This part closes the underside of a micro servo and takes the screws that hold the whole housing together. Sizes in mm, z up from its base, x from the middle.

- Outline 23×12; it meets the section above at z 8. That section has an opening 10.9 wide to locate in.
- Motor: 12 diameter at x 5.15, lower end at z 3.2. Two 0.6 leads leave that end at x 7.95, y ±2.5, and pass the board's end to its underside.
- Circuit board: 17.25×9.7×0.8, from x -10.35, underside at z 2, rounded 2.9 at the cable end and 1.05 at the other. Parts hang up to 1 below it, over a 0.1 insulating film stuck to this part's floor, and foam presses it down.
- Four M1.4 screws on 20.8×9.8, tips at z 4.1.
- Cable grommet at the -x end: neck 4.8 wide, 2.2 high, 0.95 long, centred on z 7, to be squeezed by 0.2.

It sees vibration in dry outdoor use. Make 5,000 a year.

Everything except the base can be milled from the open side, so I make it from 6061-T6 and tap the screw holes directly. The screws engage 3.9 mm, 2.8 times their diameter.

The cavity steps down. A 0.5 mm ledge at z 2 carries the board's edge, and the pocket inside it goes on to a 0.7 mm floor, which leaves 1.3 mm under the board for its parts and the film. The cavity's 3.1 mm corners at the cable end leave 0.37 mm round the screw threads below the mouth's lead-in.

The motor's 12.05 mm bore continues down to z 3 and locates this end. At the other end two ribs, 4 mm long and 0.6 mm high, enter the section above with 0.03 mm each side.

The cable notch is 2.0 mm high and open at the seam, so the grommet drops in and closing the case squeezes it. Chamfers at the mouth guide motor and board.

The model, in CadQuery:

```python
"""Bottom case."""

import cadquery as cq

LENGTH, WIDTH, CORNER_R = 23, 12, 1
LOWER_SEAM = 8
EDGE = 0.2
THIN_LEAD_IN = 0.1
SLOT_W = 3.1
SLOT_BOTTOM = 3
POCKET_R = 1.25  # inside corners
SPIGOT_H, SPIGOT_PLAY = 0.6, 0.03  # ribs that enter the section above
SCREW_X, SCREW_Y = 20.8, 9.8
SCREW_D = 1.4
SCREW_PITCH = 0.3
CASE_THREAD = 4.4
CASE_DRILL = 5.1
MOTOR_X = 5.15
MOTOR_BORE = 12.05  # slip fit; the motor is bonded into the section above
SENSOR_WALL = 0.55
BOTTOM_WALL, CAVITY_R, CAVITY_END = 0.95, 3.1, 7.1
FLOOR_Z, BOARD_Z, LEDGE = 0.7, 2, 0.5
RIB_X, RIB_L = -4, 4
GROMMET_Z = 7
NOTCH_W = 4.8
NOTCH_H = 2 * (LOWER_SEAM - GROMMET_Z)
SCREW_PLACES = [(sx * SCREW_X / 2, sy * SCREW_Y / 2) for sx, sy in ((-1, -1), (1, -1), (1, 1), (-1, 1))]
CAVITY_CORNERS = [(BOTTOM_WALL + CAVITY_R - LENGTH / 2, side * (WIDTH / 2 - BOTTOM_WALL - CAVITY_R)) for side in (-1, 1)]


def level(z):
    return cq.Workplane("XY", origin=(0, 0, z))


def body():
    return (
        level(0)
        .box(LENGTH, WIDTH, LOWER_SEAM, centered=(True, True, False))
        .edges("|Z")
        .fillet(CORNER_R)
        .faces("<Z")
        .edges()
        .chamfer(EDGE)
    )


def motor_seat():
    """The motor's bore, which opens through both long walls."""
    depth = LOWER_SEAM - SLOT_BOTTOM
    bore = level(SLOT_BOTTOM).center(MOTOR_X, 0).circle(MOTOR_BORE / 2).extrude(depth)
    slot = level(SLOT_BOTTOM).center(MOTOR_X, 0).rect(SLOT_W, 2 * WIDTH).extrude(depth)
    return bore.union(slot)


def cavity():
    """The board's room in the bottom case."""
    start, end = -LENGTH / 2 + BOTTOM_WALL, CAVITY_END
    return (
        level(BOARD_Z)
        .center((start + end) / 2, 0)
        .rect(end - start, WIDTH - 2 * BOTTOM_WALL)
        .extrude(LOWER_SEAM - BOARD_Z)
        .edges("|Z and <X")
        .fillet(CAVITY_R)
        .edges("|Z and >X")
        .fillet(POCKET_R)
    )


def floor_room():
    """The room under the ledges of board and motor."""
    start = -LENGTH / 2 + BOTTOM_WALL + LEDGE
    radius = WIDTH / 2 - BOTTOM_WALL - LEDGE
    return (
        level(FLOOR_Z)
        .moveTo(start, -radius)
        .lineTo(MOTOR_X, -radius)
        .threePointArc((MOTOR_X + radius, 0), (MOTOR_X, radius))
        .lineTo(start, radius)
        .close()
        .extrude(LOWER_SEAM - FLOOR_Z)
        .edges("|Z and <X")
        .fillet(CAVITY_R - LEDGE)
    )


def ribs():
    inner, outer = WIDTH / 2 - BOTTOM_WALL, WIDTH / 2 - SENSOR_WALL - SPIGOT_PLAY
    return (
        level(LOWER_SEAM)
        .center(RIB_X, 0)
        .rarray(1, inner + outer, 1, 2)
        .rect(RIB_L, outer - inner)
        .extrude(SPIGOT_H)
    )


case = body().cut(motor_seat()).cut(cavity()).cut(floor_room()).union(ribs())

# grommet notch
case = case.cut(level(GROMMET_Z).center(-LENGTH / 2, 0).box(4 * BOTTOM_WALL, NOTCH_W, NOTCH_H))

# Lead-ins for the motor's cap, and on ribs and corners for the board
case = case.cut(
    cq.Workplane(
        obj=cq.Solid.makeCone(
            MOTOR_BORE / 2,
            MOTOR_BORE / 2 + THIN_LEAD_IN,
            THIN_LEAD_IN,
            pnt=cq.Vector(MOTOR_X, 0, LOWER_SEAM - THIN_LEAD_IN),
        )
    )
)
case = (
    case.edges("|X and >Z")
    .filter(lambda edge: abs(edge.Center().y) < WIDTH / 2 - BOTTOM_WALL + 1e-4)
    .chamfer(EDGE)
)
for x, y in CAVITY_CORNERS:
    case = case.cut(
        cq.Workplane(
            obj=cq.Solid.makeCone(
                CAVITY_R - EDGE,
                CAVITY_R + EDGE,
                2 * EDGE,
                pnt=cq.Vector(x, y, LOWER_SEAM - 2 * EDGE),
            )
        )
    )

case = (
    case.copyWorkplane(level(LOWER_SEAM))
    .pushPoints(SCREW_PLACES)
    .cboreHole(SCREW_D - SCREW_PITCH, SCREW_D, CASE_THREAD, CASE_DRILL)
)

result = case
```
